Ankle of a light stop-motion figure: the foot must pitch and roll by hand and stay where it is left.

- Foot straw: 6.2 mm in diameter, along x, through the origin. It must be able to roll at least 20 degrees each way.
- Ankle pin: 7.2 mm straw along y, fixed in the lower leg, crossing at x = 0, z = 6.8. The foot pitches about it.
- The lower leg's walls are 14.6 mm apart inside, at y = ±7.3.
- A head of 6.7 mm on the foot straw begins at x = -7.5 and must not pull through.
- Standing on the toe loads the pitch with 14 mN m; standing on the sole's edge loads the roll with 2.4.
- Parts must separate by hand, without adhesive.
- Dry room; 50 figures a year, one in each.

Two axes only 6.8 mm apart leave no room for a separate joint on each, so one folded strip serves both. It is 2 mm white EVA foam, 15 mm wide, curled into a hairpin over a warm form.

The foot straw lies in the fold and rolls there. The fold's inside radius is 2.5 mm against the straw's 3.1, so the closed strip is stretched about 8% and brakes the roll. The ankle pin goes through both ears in 6.35 mm punched holes and closes the strip. Pitch turns on those holes. I estimate 20 mN m from them against the 14 asked, and about 11 from the fold against 2.4 in the roll. Both are still to be tested.

Round the straw the strip is 10.2 mm thick, which leaves 2.2 mm to each wall of the leg. The ears end 6 mm past the pin's axis, with 2.8 mm of foam beyond the hole. The strip's edge at x = -7.5 is where the straw's head catches.

CAD program (FreeCAD, mm):

```python
"""Stirrup, drawn with its ears down: the ankle pin's axis is at z = -6.8 here. Half a turn about x brings it to the brief's z = 6.8."""

import FreeCAD as App
import Part
from FreeCAD import Vector

FOAM = 2  # closed-cell EVA craft foam
PIN_HOLE = 6.35
WRAP_EAR = 6
STIRRUP_WIDE = 15
STIRRUP_CROSS, STIRRUP_GRIP_R = 6.8, 2.5  # the foot straw stretches it 8% between the pin's holes, and that is the friction


def hairpin(wide, ear, grip):
    """A strip folded round a straw that lies along x, with both ears hanging towards -z."""
    x, outer = -wide / 2, grip + FOAM
    profile = Part.Wire([
        Part.Arc(Vector(x, -outer, 0), Vector(x, 0, outer), Vector(x, outer, 0)).toShape(),
        Part.LineSegment(Vector(x, outer, 0), Vector(x, outer, -ear)).toShape(),
        Part.LineSegment(Vector(x, outer, -ear), Vector(x, grip, -ear)).toShape(),
        Part.LineSegment(Vector(x, grip, -ear), Vector(x, grip, 0)).toShape(),
        Part.Arc(Vector(x, grip, 0), Vector(x, 0, grip), Vector(x, -grip, 0)).toShape(),
        Part.LineSegment(Vector(x, -grip, 0), Vector(x, -grip, -ear)).toShape(),
        Part.LineSegment(Vector(x, -grip, -ear), Vector(x, -outer, -ear)).toShape(),
        Part.LineSegment(Vector(x, -outer, -ear), Vector(x, -outer, 0)).toShape(),
    ])
    return Part.Face(profile).extrude(Vector(wide, 0, 0))


# The ankle: its ears pitch on the ankle pin, and the foot straw rolls in its fold.
ear = STIRRUP_CROSS + WRAP_EAR
stirrup = hairpin(STIRRUP_WIDE, ear, STIRRUP_GRIP_R)

corners = [
    e for e in stirrup.Edges
    if abs(e.CenterOfMass.z + ear) < 0.01 and abs(abs(e.CenterOfMass.x) - STIRRUP_WIDE / 2) < 0.01
]
stirrup = stirrup.makeFillet(4, corners)

outer = STIRRUP_GRIP_R + FOAM
pin = Part.makeCylinder(PIN_HOLE / 2, 2 * outer + 2, Vector(0, -outer - 1, -STIRRUP_CROSS), Vector(0, 1, 0))
stirrup = stirrup.cut(pin)

result = stirrup
Part.show(result)
```
